A patient with one good hand must be able to connect a therapy glove's air hose to its pump unit, and pull it free again. Design the plug on the hose.

Datum: the socket's mouth, depth counted inward. The mouth is 7.4 mm wide to a depth of 5 mm. The sealing bore, 6.7 mm, runs from 6.2 to 12 mm. A slot 3 mm wide crosses the socket, which is 10.5 mm outside, and leads to two windows between 2 and 4.4 mm deep. There a quarter turn locks the plug, over a small ridge that takes about 60 N mm by estimate. The seal is an O-ring, 4 x 1.5 mm.

The hose has a 4 mm bore and is 7 mm outside. Air runs from -80 to +140 kPa, through a passage of about 2 mm. Daily use; 20,000 a year.

An ABS moulding does it in one piece: nose, lugs, grip and barb, 32.5 mm long. The nose is 6.5 mm in diameter and reaches 11.5 mm deep. Its groove, 4.3 mm in diameter, sits wholly inside the sealing bore. There the ring has (6.7 - 4.3) / 2 = 1.2 mm of room for its 1.5 mm, a squeeze of a fifth. The wall under the groove is still about 1 mm.

Behind the nose a 7.2 mm collar guides the plug in the mouth, so it takes most of a side pull on the hose, and not the ring. Two lugs, 2.5 mm wide and 9.8 mm across, pass the slot and turn in the windows. The air pushes out with only 0.14 x 35 = 5 N.

Turning takes 60 N mm, about 11 N at the rim of the grip. That is why the grip is 13 mm long. Its four ribs of 10.6 mm run round it and help the fingers to pull. The 2 mm bore widens toward both ends, since two pins meet in it.

The part in CadQuery (millimetres):

```python
"""Hose plug. A quarter turn locks its two lugs in the air socket. The socket's mouth is at x = 0, and the nose points toward -x."""

import math
import cadquery as cq

DRAFT = 1
TUBE_ID = 4
BARB_L, AIR_D = 8, 2
BARB_GRIP = (0.4, 0.7, 0.1)  # how far the shank, ridge and tip stand beyond the hose's bore, on the radius
SOCKET_MOUTH = 7.4
BAYONET_LAND = 2
BAYONET_WINDOW = 2.4
BAYONET_PLAY = 0.25
LUG_W = 2.5
LUG_SPAN = 9.8
PLUG_NOSE = (6.5, 11.5)
PLUG_GRIP = (9, 13)
PLUG_RIBS = 4
PLUG_RIB_D = 10.6
GROOVE = (4.3, 2.2, 1.8)


def barb_outline(x, d=TUBE_ID, length=BARB_L, grip=BARB_GRIP):
    """Half the outline of a hose barb along x, from its root to its tip."""
    shank, ridge, tip = (d / 2 + beyond for beyond in grip)
    return [(x, shank), (x + length - 3.5, shank), (x + length - 3.2, ridge), (x + length, tip)]


def turned(outline):
    """A body of revolution about x."""
    return cq.Workplane("XY").polyline(outline).close().revolve(360, (0, 0, 0), (1, 0, 0))


def bore(d, x0, x1):
    """A drafted bore along x that is d wide at x0 and opens toward x1."""
    return turned([(x0, 0), (x0, d / 2), (x1, d / 2 + abs(x1 - x0) * math.tan(math.radians(0.6))), (x1, 0)])


GUIDE_L = BAYONET_LAND + BAYONET_WINDOW + 0.4


def plug_form():
    (nose_d, nose_l), (grip_d, grip_l), (root_d, groove_w, groove_at) = PLUG_NOSE, PLUG_GRIP, GROOVE
    x = -nose_l + groove_at
    outline = [(-nose_l, 0), (-nose_l, nose_d / 2 - 0.5), (-nose_l + 0.8, nose_d / 2), (x, nose_d / 2), (x, root_d / 2), (x + groove_w, root_d / 2), (x + groove_w, nose_d / 2)]
    outline += [(-GUIDE_L, nose_d / 2), (0.4 - GUIDE_L, SOCKET_MOUTH / 2 - 0.12), (0, SOCKET_MOUTH / 2 - 0.12)]
    step = grip_l / (2 * PLUG_RIBS - 1)
    for k in range(PLUG_RIBS):
        outline += [(2 * k * step, grip_d / 2), (2 * k * step + 0.3, PLUG_RIB_D / 2), ((2 * k + 1) * step - 0.3, PLUG_RIB_D / 2), ((2 * k + 1) * step, grip_d / 2)]
    return turned([*outline, *barb_outline(grip_l), (grip_l + BARB_L, 0)])


def plug_bores():
    middle = (PLUG_GRIP[1] + BARB_L - PLUG_NOSE[1]) / 2
    return [bore(AIR_D, middle, x) for x in (-PLUG_NOSE[1] - 1, PLUG_GRIP[1] + BARB_L + 1)]


lug = (
    cq.Workplane("XY")
    .moveTo(-BAYONET_LAND - BAYONET_WINDOW / 2, 0)
    .rect(BAYONET_WINDOW - 2 * BAYONET_PLAY + 0.1, LUG_W)
    .extrude(LUG_SPAN / 2, taper=DRAFT / 2)
)

plug = plug_form().union(lug).union(lug.mirror("XY"))
for air in plug_bores():
    plug = plug.cut(air)

result = plug
```
